A spray lance hangs under each rear motor of a drone. It points straight down to spray and folds up 90 degrees, to lie along the arm toward the body. I need the bracket that carries its pivot and stops it at both ends. 1,000 a year.

Origin on the pivot, x away from the body, z up. The mounting face is flat at z = 35.5, with M4 threads going up at x = ±7, y = 0.

The lance is a 24 mm rod. Round the pivot it is milled to 16 mm thick, with a 6.2 mm eye; the full rod starts again at a shoulder 15.15 mm from the pivot. The milled end reaches up to 14.5 mm from the pivot. An M6 bolt with disc springs squeezes the joint with 600 N, and that friction holds the lance against its own 0.55 N m.

It works in pesticide mist and rotor vibration.

Two cheeks joined by a web make a channel, so I saw 30 mm lengths of 6063-T6 channel, drill them in a jig and round one corner.

The channel is 16.1 mm inside with 3 mm walls. The springs must bend the cheeks in by 0.05 mm each before they grip. Over 32.5 mm of free cheek that takes about 20 N, so nearly all of the 600 N goes into friction. An extruded gap this deep can stray by half a millimetre, though. At 16.6 mm the cheeks bend 0.3 mm each and take about 120 N. The other 480 N, with a friction of 0.15 on both faces about 6 mm from the pivot, still hold 0.86 N m against the lance's 0.55. At 15.6 mm the lance must spread the cheeks by 0.2 mm each. At their ends that takes about 26 N, but with the eye on the pivot the lance's tip presses about 21 mm from the web, where it takes about 300 N. With the same friction on both faces that is a push of about 90 N, which can still be done by hand, and the joint then turns more stiffly.

The cheeks also serve as the stops. They end 15 mm from the pivot on the body side and below, 0.15 mm short of the lance's shoulder. The corner between is rounded to 15 mm about the pivot, so the shoulder sweeps past it. At each end of the swing half of the shoulder meets a straight edge: the upright one when stowed, the foot when lowered. No separate stop pin is needed.

The model, in build123d:

```python
"""Lance bracket. The cheeks' straight edges stop the lance's shoulders, stowed and lowered. The pivot lies at x = 11, z = -73."""

import math
from build123d import *

CLEAR = {3: 3.4, 4: 4.5, 5: 5.5, 6: 6.6, 8: 8.4}  # clearance holes
KEEL_SCREWS = (4, 18)
POD_BOTTOM = -37.5
LANCE_PIVOT = (11, -73)
LANCE_FLATS = 16
LANCE_CHEEK = 15


def tan(degrees):
    return math.tan(math.radians(degrees))


def outline(corners, plane=Plane.XY, z=0, inset=0):
    """A face through corners (x, y) or (x, y, radius), moved in by inset, z above the plane."""
    points = [Vector(c[0], c[1], z) for c in corners]
    turn = math.copysign(1, sum(a.cross(b).Z for a, b in zip(points, points[1:] + points[:1])))
    runs = []
    for k, p in enumerate(points):
        a, b = (p - points[k - 1]).normalized(), (points[(k + 1) % len(points)] - p).normalized()
        bend = math.atan2(a.cross(b).Z, a.dot(b))
        p = p + Vector(0, 0, turn).cross(a + b) * (inset / (1 + a.dot(b)))
        r = corners[k][2] if len(corners[k]) > 2 else 0
        r = r and max(r - inset * math.copysign(1, bend * turn), 0.3)
        reach = r * math.tan(abs(bend) / 2)
        runs.append((p - a * reach, p + (b - a).normalized() * (r / math.cos(bend / 2) - r), p + b * reach) if reach > 1e-6 else (p,))
    edges = []
    for run, after in zip(runs, runs[1:] + runs[:1]):
        edges += [Edge.make_three_point_arc(*run)] if len(run) == 3 else []
        edges += [Edge.make_line(run[-1], after[0])] if (run[-1] - after[0]).length > 1e-5 else []
    return plane * Face(Wire(edges))


def slab(corners, z0, z1, plane=Plane.XY):
    return Solid.extrude(outline(corners, plane, z0), plane.z_dir * (z1 - z0))


def rod(a, b, d, end_d=None):
    """A cylinder or cone from a to b."""
    a, b = Vector(a), Vector(b)
    plane = Plane(a, z_dir=b - a)
    return Solid.make_cone(d / 2, end_d / 2, (b - a).length, plane) if end_d else Solid.make_cylinder(d / 2, (b - a).length, plane)


def post(x, y, z0, z1, d, draft=0):
    """Upright, d across at z0, narrowing toward z1."""
    return rod((x, y, z0), (x, y, z1), d, draft and d - 2 * abs(z1 - z0) * tan(draft))


SIDE = Plane((0, 0, 0), (1, 0, 0), (0, -1, 0))  # sketches in (x, z); heights run toward -y
END = Plane((0, 0, 0), (0, 1, 0), (1, 0, 0))  # sketches in (y, z); heights run along x
LANCE_WEB = 3


def lance_bracket_section():
    inner, foot = LANCE_FLATS / 2 + 0.05, LANCE_PIVOT[1] - LANCE_CHEEK
    half = [(inner + LANCE_WEB, POD_BOTTOM), (inner + LANCE_WEB, foot), (inner, foot), (inner, POD_BOTTOM - LANCE_WEB)]
    return half + [(-y, z) for y, z in reversed(half)]


LANCE_EYE = 6.2

x, z = LANCE_PIVOT
with BuildPart() as bracket:
    add(slab(lance_bracket_section(), x - LANCE_CHEEK, x + LANCE_CHEEK, END))
    add(slab([(x - LANCE_CHEEK, 0), (x - LANCE_CHEEK, z - LANCE_CHEEK, LANCE_CHEEK), (x + LANCE_CHEEK, z - LANCE_CHEEK), (x + LANCE_CHEEK, 0)], -20, 20, SIDE), mode=Mode.INTERSECT)
    add([rod((x, -20, z), (x, 20, z), LANCE_EYE)] + [post(at, 0, POD_BOTTOM, POD_BOTTOM - LANCE_WEB, CLEAR[4]) for at in KEEL_SCREWS], mode=Mode.SUBTRACT)

result = bracket.part
```
